We need the plate that closes the rear end of a small satellite and carries its rear fittings; two a year. Positions are (across, up) in mm from the middle of the four rail feet; across counts to the left as seen from behind the satellite. Four rail feet pass the corners, with inner edges at ±41.5. The body is 98 wide between them and reaches from -52 to 58. From 47.5 up its end is closed already, so the plate may stop short of the top. M2.5 threads wait in the body at (±38, -46) and (±36, 50.2). Outside sit two antennas on M2 screws: one at (-15.5, -15) with a 44 square pattern and a 50 square base, one at (29, -15) with a 31 square pattern. Each has a 3.6 jack through its middle. Inside, a coil holder takes M3 screws at (-22.75, 11.5) and (0.75, 11.5). A 12 x 5 connector looks out at (5, 40), with M2 threads 9 either side. A 5.6 light sensor sits at (30, 20) and a 20 camera baffle at (-19, 29). Launch brings 10 g.

The fittings weigh roughly 100 g, so 10 g is about 10 N and stiffness isn't the issue. The screw heads set the thickness. The larger antenna's base reaches up to 10 mm and covers part of the coil holder's M3 heads, so these must lie flush. Their countersink is 1.55 mm deep, and a 2 mm plate still leaves 0.45 mm of straight hole under it.

I mill it from 6061 sheet, since two a year pay for no die. The outline steps in at the corners and clears the rail feet by 0.4 mm along their sides, with 1.1 mm radii that a small cutter can leave. At each foot's sharp inner corner the radius leaves only 0.11 mm, so it must not grow. The antenna screws thread straight into the plate. The 5 mm holes behind the antennas pass their jacks, the connector's window has 0.2 mm of play all round, and the baffle's hole is 21 mm, so the camera is located by its own mount and not by this plate.

The part in build123d (millimetres):

```python
"""Rear plate. x is across and z is up; the plate lies from y = 161 to 163, with its outer face toward +y."""

from build123d import *

HALF = 50
RAIL = 8.5
INNER = HALF - RAIL
PLAY = 0.1
REAR = 161
BOTTOM = -52
WALL_X = 49
PLATE = 2
FLANGE_X = WALL_X - PLATE
LOW_END_SCREW = (38, -46)
REAR_TOP_SCREW, REAR_PLATE_TOP = (36, 50.2), 54.5
STAR_AT = (-19, 29)
BAFFLE_D = 20
DIODE_D = 5.6
REAR_DIODE = (30, 20)
SERVICE_AT, SERVICE_WINDOW, SERVICE_SCREWS = (5, 40), (12, 5), 18
RADIO_PATCH = 38
NAV_PATCH = 25
PATCH_RIM = 6
BOTTOM_PATCH_AT, REAR_PATCH_AT, NAV_PATCH_AT = (0, -66), (-15.5, -15), (29, -15)
JACK_HOLE = 5
HOLDER_SCREWS, Z_TORQUER_AT, Y_TORQUER_AT = 23.5, (87.5, 1.5), (126.75, -13.5)
X_TORQUER_AT = (-11, 11.5)
FLAT_SINK = {2: 4.4, 2.5: 5.5, 3: 6.3}
UNDER = (Align.CENTER, Align.CENTER, Align.MAX)
SIDES = (-1, 1)


def facing(origin, z_dir, x_dir):
    return Plane(origin, x_dir=x_dir, z_dir=z_dir).location


def on_wall(side, y, z, x=WALL_X):
    return facing((side * x, y, z), (side, 0, 0), (0, side, 0))


def on_rear(x, z, y=REAR + PLATE):
    return facing((x, y, z), (0, 1, 0), (-1, 0, 0))


def on_bottom(x, y, z=BOTTOM):
    return facing((x, y, z), (0, 0, -1), (1, 0, 0))


def grid(dx, dy):
    return [Pos(i * dx / 2, j * dy / 2) for j in SIDES for i in SIDES]


def each(frames, places):
    return [frame * place for frame in frames for place in places]


FLIP = Rot(180, 0, 0)
REAR_SCREWS = [on_rear(side * x, z) for x, z in (LOW_END_SCREW, REAR_TOP_SCREW) for side in SIDES]
HOLDERS = [on_rear(*X_TORQUER_AT, REAR) * FLIP, on_wall(1, *Y_TORQUER_AT, FLANGE_X) * FLIP, on_wall(1, *Z_TORQUER_AT, FLANGE_X) * FLIP * Rot(0, 0, 90)]
HOLDER_WALL_SCREWS = each(HOLDERS, [Pos(k * HOLDER_SCREWS / 2, 0, -PLATE) * FLIP for k in SIDES])
SERVICE = on_rear(*SERVICE_AT, REAR)
SERVICE_WALL_SCREWS = [SERVICE * Pos(k * SERVICE_SCREWS / 2, 0, PLATE) for k in SIDES]
RADIO_PATCHES, NAV_ANTENNA = [on_bottom(*BOTTOM_PATCH_AT), on_rear(*REAR_PATCH_AT)], on_rear(*NAV_PATCH_AT)
RADIO_PATCH_SCREWS = each(RADIO_PATCHES, grid(RADIO_PATCH + PATCH_RIM, RADIO_PATCH + PATCH_RIM))
NAV_PATCH_SCREWS = each([NAV_ANTENNA], grid(NAV_PATCH + PATCH_RIM, NAV_PATCH + PATCH_RIM))


def hole(d, depth, start=0):
    with Locations((0, 0, -start)):
        Cylinder(d / 2, depth, align=UNDER, mode=Mode.SUBTRACT)


def sink(d, top_d, start=0):
    with Locations((0, 0, -start)):
        Cone(d / 2, top_d / 2, (top_d - d) / 2, align=UNDER, mode=Mode.SUBTRACT)


def countersunk(size, depth, sunk=0):
    hole(size + 0.2, depth)
    sink(size + 0.2, FLAT_SINK[size] + 2 * sunk)


def mirrored(half):
    """The corners of an outline that is symmetric about its upright axis."""
    return [*half, *((-x, y) for x, y in reversed(half))]


def end_plate(y, top):
    """The outline of the body, notched round the four rail feet."""
    edge = INNER - 0.4
    with BuildSketch(Plane.XZ.offset(-y)) as outline:
        Polygon(*mirrored([(edge, BOTTOM), (edge, -edge), (WALL_X, -edge), (WALL_X, edge), (edge, edge), (edge, top)]), align=None)
        fillet([v for v in outline.vertices() if abs(abs(v.X) - edge) + abs(abs(v.Y) - edge) < PLAY], 1.1)
    extrude(outline.sketch, amount=PLATE, dir=(0, 1, 0))


with BuildPart() as plate:
    end_plate(REAR, REAR_PLATE_TOP)
    with BuildSketch(Plane.XZ.offset(-REAR)):
        with Locations(SERVICE_AT):
            RectangleRounded(SERVICE_WINDOW[0] + 0.4, SERVICE_WINDOW[1] + 0.4, 1.7)
    extrude(amount=-PLATE, mode=Mode.SUBTRACT)
    with Locations(REAR_SCREWS):
        countersunk(2.5, PLATE)
    with Locations(HOLDER_WALL_SCREWS[:2]):
        countersunk(3, PLATE)
    with Locations(SERVICE_WALL_SCREWS):
        countersunk(2, PLATE)
    with Locations(RADIO_PATCH_SCREWS[4:] + NAV_PATCH_SCREWS):
        hole(2, PLATE)
    with Locations(RADIO_PATCHES[1], NAV_ANTENNA):
        hole(JACK_HOLE, PLATE)
    with Locations(on_rear(*REAR_DIODE)):
        hole(DIODE_D + PLAY, PLATE)
    with Locations(on_rear(*STAR_AT)):
        hole(BAFFLE_D + 1, PLATE)

result = plate.part
```
